- Holds one motor and one rotor shaft of a toy quadcopter in mesh. 400,000 a year.
- Datum: rotor axis at the pod's floor, z up, motor toward -x.
- Motor: 8.5 x 20 mm can, axis at x -8.6, front face at z 0.8, gripped without screws and replaceable from above. Its 3.9 mm pinion passes down; its leads come down on the -x side.
- Gears below: module 0.3, 11 and 46 teeth, in mesh from z -3.6 to -1.4.
- Shaft bearings: two bronze bushes, 4 mm outside, 2 mm long, with outer faces at z -0.2 and 11.2.
- Pod: two screw seats at y ±9.3, z 2.8, for 1.4 mm screws; the seats' inner ends are at y ±7.8.
- Cap roof above at z 11.2.
- Loads: 0.52 N of lift with the battery full, 6 mN m peak rotor torque.
- Rooms from dry to damp; the motor must stay tight.

With teeth of 0.3 module, a few hundredths of a millimetre at the centres matter. So the motor's seat and the bush seats are in one moulding, and the same mould half forms the motor's seat and the upper bush's. The other half forms the lower bush's, and the gears mesh 3.3 mm below that bush's centre: a shift of 0.03 mm between the halves moves the mesh by 0.04 mm. So taper locks beside each cavity must centre the two halves on each other within 0.01 mm, which leaves 0.014 mm at the mesh. Acetal hardly swells in damp air; nylon would grow, free the can and open the mesh.

The can is pressed into an 8.4 mm bore in a sleeve 8.45 mm high, and can be pulled out upward. A 3 mm slot in the sleeve gives the leads their way. The bushes press into 3.9 mm seats, 1.8 mm deep, at the two ends of a slim tube. Each stands 0.2 mm proud, so the turning parts rub on bronze. Their centres are 9.4 mm apart.

Two thin wings reach the screw seats. The upright web under each wing ends 0.2 mm short of its seat and so guides the carrier in. The screws, with 0.1 mm of play to each side in their holes, then locate it.

CAD program (CadQuery, mm):

```python
"""Carrier."""

import math
import cadquery as cq

WALL = 0.75
DRAFT = 0.7
CLEAR = 0.2
ARM_FLOOR = -6.2
POD_TOP = 6.5
PINION_HOLE_D = 5
SMALL_SCREW = (1.4, 4, 2.7, 1.2)
MODULE = 0.3
PINION_TEETH = 11
GEAR_TEETH = 46
MOTOR_X = -(MODULE * (PINION_TEETH + GEAR_TEETH) / 2 + 0.05)
MOTOR_D = 8.5
MOTOR_GRIP = 0.1
CARRIER_Z, CARRIER_PLATE, SLEEVE_D, SLEEVE_TOP, SLEEVE_SLOT, TUBE_D = ARM_FLOOR + WALL, 0.8, 10.1, 3, 3, 5.6
WING_Y, WING_W, WING_RISE = 9.3, 3, 2.8
CARRIER_TOP = POD_TOP - WALL - CLEAR
BUSH_D = 4
BUSH_L = 2
BUSH_GRIP = 0.1
BUSH_PROUD = 0.2
SLOPE = math.tan(math.radians(DRAFT))


def boss(d, tip, root, x=0, y=0):
    """A drafted pin, boss or cored hole: d across at the height tip, wider toward root."""
    height = abs(root - tip)
    way = cq.Vector(0, 0, 1 if root > tip else -1)
    return cq.Solid.makeCone(d / 2, d / 2 + SLOPE * height, height, cq.Vector(x, y, tip), way)


def rib(x0, x1, y0, y1, tip, root):
    """A drafted rib or pocket: x0 to x1 by y0 to y1 at the height tip, wider toward root."""
    x0, x1, y0, y1 = *sorted((x0, x1)), *sorted((y0, y1))
    rims = [
        cq.Wire.makePolygon(
            [cq.Vector(x0 - g, y0 - g, z), cq.Vector(x1 + g, y0 - g, z), cq.Vector(x1 + g, y1 + g, z), cq.Vector(x0 - g, y1 + g, z)],
            close=True,
        )
        for z, g in ((tip, 0), (root, SLOPE * abs(root - tip)))
    ]
    return cq.Solid.makeLoft(rims, True)


def oval(y0, y1, d, tip, root):
    """A drafted boss with round ends about y0 and y1: d wide at the height tip."""
    wide = d + 2 * SLOPE * abs(root - tip)
    return (
        cq.Workplane("XY", origin=(0, (y0 + y1) / 2, root))
        .slot2D(y1 - y0 + wide, wide, 90)
        .workplane(offset=tip - root)
        .slot2D(y1 - y0 + d, d, 90)
        .loft(ruled=True)
    )


def turned(outline):
    """A body of revolution about z from its (radius, height) outline."""
    return cq.Workplane("XZ").polyline(outline).close().revolve(360, (0, 0, 0), (0, 1, 0))


top, sleeve = CARRIER_TOP - CARRIER_Z, SLEEVE_TOP - CARRIER_Z
seat, waist, depth = (BUSH_D - BUSH_GRIP) / 2, BUSH_D / 2 - 0.5, BUSH_L - BUSH_PROUD
bore = (MOTOR_D - MOTOR_GRIP) / 2

# webs of the two wings: their ends guide the carrier in between its seats
end = WING_Y - WING_W / 2 - CLEAR
half = [(end, 0), (end, WING_RISE + CARRIER_PLATE), (TUBE_D / 2 - 0.5, top - 3)]
webs = (
    cq.Workplane("YZ")
    .polyline(half + [(-y, z) for y, z in reversed(half)])
    .close()
    .extrude(CARRIER_PLATE / 2, both=True)
)

tube_bore = turned([
    (0, 0), (seat + 0.25, 0), (seat, 0.3), (seat, depth), (waist, depth),
    (waist + 0.07, top - depth), (seat, top - depth), (seat, top - 0.3), (seat + 0.25, top), (0, top),
])
motor_bore = turned([
    (0, 0), (PINION_HOLE_D / 2, 0), (PINION_HOLE_D / 2, CARRIER_PLATE), (bore, CARRIER_PLATE),
    (bore, sleeve - 0.8), (bore + 0.3, sleeve), (0, sleeve),
]).translate((MOTOR_X, 0, 0))

part = (
    cq.Workplane(obj=boss(TUBE_D - 0.2, top, 0))
    .union(cq.Workplane(obj=boss(SLEEVE_D - 0.1, sleeve, 0, MOTOR_X)))
    .union(cq.Workplane(obj=rib(MOTOR_X / 2, -waist, -1.5, 1.5, sleeve - 0.5, 0)))
    .union(oval(-WING_Y, WING_Y, WING_W, WING_RISE + CARRIER_PLATE, WING_RISE))
    .union(webs)
    .cut(tube_bore)
    .cut(motor_bore)
    .cut(cq.Workplane(obj=rib(MOTOR_X - SLEEVE_D, MOTOR_X, -SLEEVE_SLOT / 2, SLEEVE_SLOT / 2, sleeve - 3, sleeve + 1)))  # way for the motor's leads
)
for y in (-WING_Y, WING_Y):
    part = part.cut(cq.Workplane(obj=boss(SMALL_SCREW[0] + CLEAR, WING_RISE - 0.5, WING_RISE + 2 * CARRIER_PLATE, 0, y)))

result = part
```
